Fingertips of a robot hand are to feel by sight: a camera looks at the inside of a soft body and sees it deform. That soft body is your part. Origin on the end joint's axis, z to the tip, −y toward the palm.

The metal tip offers a flat seat at y 1.5. It starts at a ledge at z 10.8, with an inner corner of 3 mm radius. Flush in the seat lies a window 13 mm across, centred at z 18.5, with camera and coloured lamps behind it. The metal at the seat is about 18 mm wide at z 14, 17.6 at z 18 and 15.2 at z 24, and its nail ends at z 29.1.

The part presses on goods with up to 10 N and takes knocks of 25 N. Light from the room mustn't reach the camera. It wears, so it must come off the metal and be replaced. We need 2,000 a year.

The camera needs a clear body that yields under a few newtons and springs back, so this is clear silicone, moulded. Markers go on its outside, then an opaque silicone skin that shuts out the room's light. From within, the camera sees the markers shift.

The back is a plain flat that lies on window and seat, with a 0.03 mm gap for silicone adhesive; it can be cut free and renewed. The window's lowest 1.8 mm, from z 12 to 13.8, lies behind the round corner, where a plain corner would let the gap grow to about 0.6 mm. So a round land, 13 mm across like the window, carries the flat on down through the corner and keeps the gap at 0.03 mm. The window's hole, 13.2 mm across, cuts through the metal's corner too, and leaves the land 0.1 mm all round. The adhesive must be clear and free of bubbles, since air before the window would mirror the lamps into the camera. The foot stands on the ledge with the matching round corner, which takes the push when something drags along the finger.

Outside, it carries on the metal's shape without a step, full across the pad and drawn in toward the tip. Over the window's middle it is about 10.5 mm deep, so a touch has plenty of soft material to move; toward the tip that falls to about 5 mm at the window's upper edge. At about z 27 its face runs out to nothing against the metal, and the nail stays free for picking up thin things.

The part in FreeCAD (millimetres):

```python
"""Finger gel."""

import math
import FreeCAD as App
import Part
from FreeCAD import Vector

FAR = 60
FIT = 0.03  # the gap for the glue, on seat and ledge
TIP_ROWS = [  # height, half width, palm side, back, widest line, fullness of the back
    (-6, 8.3, -8.9, 11, 1, 3.4), (-2, 9, -9.2, 11.2, 1, 3.4), (2, 9.15, -9.4, 11.2, 0.8, 3.3), (6, 9.1, -9.6, 10.9, 0.5, 3),
    (10, 9.1, -9.7, 10.1, 0.5, 2.7), (14, 9, -9.6, 9.2, 0.5, 2.5), (18, 8.8, -9.1, 8.3, 0.5, 2.4), (21.5, 8.3, -7.6, 7.5, 0.9, 2.3),
    (24, 7.6, -5.2, 6.9, 2, 2.3), (25.8, 6.7, -1.7, 6.4, 3.1, 2.3), (27, 5.7, 1.8, 6.1, 4.1, 2.3), (28.3, 4, 3.5, 5.7, 4.6, 2.2), (29.1, 1.4, 4.4, 5.3, 4.85, 2),
]
TIP_FULL = 2.15  # of the palm side
GEL_FOOT, GEL_Y, GEL_CORNER = 10.8, 1.5, 3
EYE_Z, PANE_D = 18.5, 13  # the window's middle and width


def turn(angle):
    return math.cos(math.radians(angle)), math.sin(math.radians(angle))


def oval(z, x0, x1, y0, y1, mid, front, back, angle):
    """A point of a section that is widest at mid; front and back say how full it is (2 is an ellipse)."""
    c, s = turn(angle)
    full, depth = (back, y1 - mid) if s > 0 else (front, mid - y0)
    r = (abs(c) ** full + abs(s) ** full) ** (-1 / full)
    return Vector((x0 + x1) / 2 + (x1 - x0) / 2 * r * c, mid + depth * r * s, z)


def ring(points):
    curve = Part.BSplineCurve()
    curve.interpolate(Points=points, PeriodicFlag=True, Parameters=[float(k) for k in range(len(points) + 1)])
    return Part.Wire([curve.toShape()])


def tip_form(rows):
    rings = [ring([oval(z, -half, half, y0, y1, mid, TIP_FULL, back, 90 + 15 * k) for k in range(24)]) for z, half, y0, y1, mid, back in rows]
    return Part.makeLoft(rings, True, False, False, 8)  # solid, smooth, open, highest degree


def gel_side(play):
    """All that lies before the gel's seat."""
    seat, foot = GEL_Y - play, GEL_FOOT + play
    block = Part.makeBox(2 * FAR, FAR + seat, FAR - foot, Vector(-FAR, -FAR, foot))
    corner = [e for e in block.Edges if e.CenterOfMass.distanceToPoint(Vector(0, seat, foot)) < 1e-6]
    return block.makeFillet(GEL_CORNER - play, corner)


gel = tip_form(TIP_ROWS).common(gel_side(FIT))

# The land: it carries the flat on through the round corner, down to the window's lower edge
land = Part.makeCylinder(PANE_D / 2, GEL_CORNER, Vector(0, GEL_Y - FIT - GEL_CORNER, EYE_Z), Vector(0, 1, 0))

result = gel.fuse(land).removeSplitter()
Part.show(result)
```
